- A pair hangs the battery under an electronics tray and guides the tray as it slides into a pipe hull. Four a year.
- Datum: the tray's underside, which lies on the pipe's axis.
- Battery: up to 140 x 44 x 25 mm, 360 g, lying lengthwise. Foam pads hold it 2 mm below the tray. Its leads leave from one end.
- Tray: 94 mm wide; one M3 screw from above at 42 mm each side, per cradle, into a heat-set insert 5 mm long.
- Pipe: bore 102.3 mm nominal, sometimes smaller where the wall runs thick. The cradle first passes a 103 mm bore and then meets the step.
- A leak probe, 20 x 10 mm and 4 mm deep, hangs 44 mm below the datum from one of the pair.
- The battery may not slide along the tray when the vehicle is tipped on end.

Tipped on end, the battery puts 3.5 N on one cradle, so each has an end stop 2 mm thick. The stop is a frame with a 33 by 21 mm window, which lets the leads out. One shape, turned round, serves both ends.

The strap is 12 mm long with 4 mm walls, round a pocket 45 mm wide and 27 mm deep: the largest pack, 0.5 mm each side, and the foam's gap.

Two runners slant down to the pipe. They end at 50.15 mm radius, 1 mm short of the nominal bore, so they still enter a thick-walled pipe. Ramps of 30° at both ends carry them over the step, going in or out.

A rib runs down to a 20 mm foot for the probe, whose tip then hangs about 3 mm above the pipe's lowest point, where water gathers first.

It is printed in PETG standing on its end stop, so the strap's outline lies in the layers.

CAD program (CadQuery, mm):

```python
"""Battery cradle. A strap under the tray with a stop for the battery's end, two ramped runners that slide in the hull, and a foot that holds the leak probe low.
Drawn standing on its end stop: z runs along the pipe's axis, and y points up, with the tray's underside at y = 0."""

import math
import cadquery as cq

HULL_BORE = 102.3
TRAY_W = 94
BATTERY_W = 44
BATTERY_H = 25
BATTERY_PLAY = 0.5
BATTERY_PAD_GAP = 2
STRAP_T, STRAP_WALL, STRAP_FLANGE, STRAP_STOP, STRAP_LEDGE, STRAP_SCREW_X = 12, 4, 9, 2, 6, 42
RUNNER_PLAY, RUNNER_RAMP, RUNNER_ANGLE = 1, 5, 30  # the play lets them into a pipe with the thickest wall
PROBE_L, PROBE_DROP = 20, 44
INSERT_HOLE = {3: (4, 7.5), 4: (5, 8.5)}


def turned(*profile):
    """A half section (r, z), revolved about Z through the half below the tray."""
    return cq.Workplane("XZ").polyline(profile).close().revolve(180, (0, 0), (0, -1))


wide, deep = BATTERY_W + 2 * BATTERY_PLAY, BATTERY_H + BATTERY_PAD_GAP
runner = HULL_BORE / 2 - RUNNER_PLAY
nose = runner - RUNNER_RAMP * math.tan(math.radians(RUNNER_ANGLE))

cradle = (
    cq.Workplane("XY")
    .moveTo(0, -STRAP_FLANGE / 2).rect(TRAY_W, STRAP_FLANGE).extrude(STRAP_T)
    .moveTo(0, -(deep + STRAP_WALL) / 2).rect(wide + 2 * STRAP_WALL, deep + STRAP_WALL).extrude(STRAP_T)
    .moveTo(0, -PROBE_DROP / 2).rect(STRAP_WALL, PROBE_DROP).extrude(STRAP_T)
    .moveTo(0, -PROBE_DROP + STRAP_WALL / 4).rect(PROBE_L, STRAP_WALL / 2).extrude(STRAP_T)
)
for a in (-48, -132):
    arm = cq.Workplane("XY").box(HULL_BORE, STRAP_WALL + 2, STRAP_T, centered=(False, True, False))
    cradle = cradle.union(arm.rotate((0, 0, 0), (0, 0, 1), a))
cradle = cradle.intersect(
    turned((0, 0), (nose, 0), (runner, RUNNER_RAMP), (runner, STRAP_T - RUNNER_RAMP), (nose, STRAP_T), (0, STRAP_T))
)

pocket = cq.Workplane("XY", origin=(0, -deep / 2, STRAP_STOP)).box(wide, deep, STRAP_T, centered=(True, True, False))
window = cq.Workplane("XY", origin=(0, -(deep - STRAP_LEDGE) / 2, 0)).box(
    wide - 2 * STRAP_LEDGE, deep - STRAP_LEDGE, STRAP_STOP, centered=(True, True, False)
)
screw_holes = (
    cq.Workplane("XZ", origin=(0, 0, STRAP_T / 2))
    .pushPoints([(-STRAP_SCREW_X, 0), (STRAP_SCREW_X, 0)])
    .circle(INSERT_HOLE[3][0] / 2)
    .extrude(INSERT_HOLE[3][1])
)

result = cradle.cut(pocket).cut(window).cut(screw_holes)
```
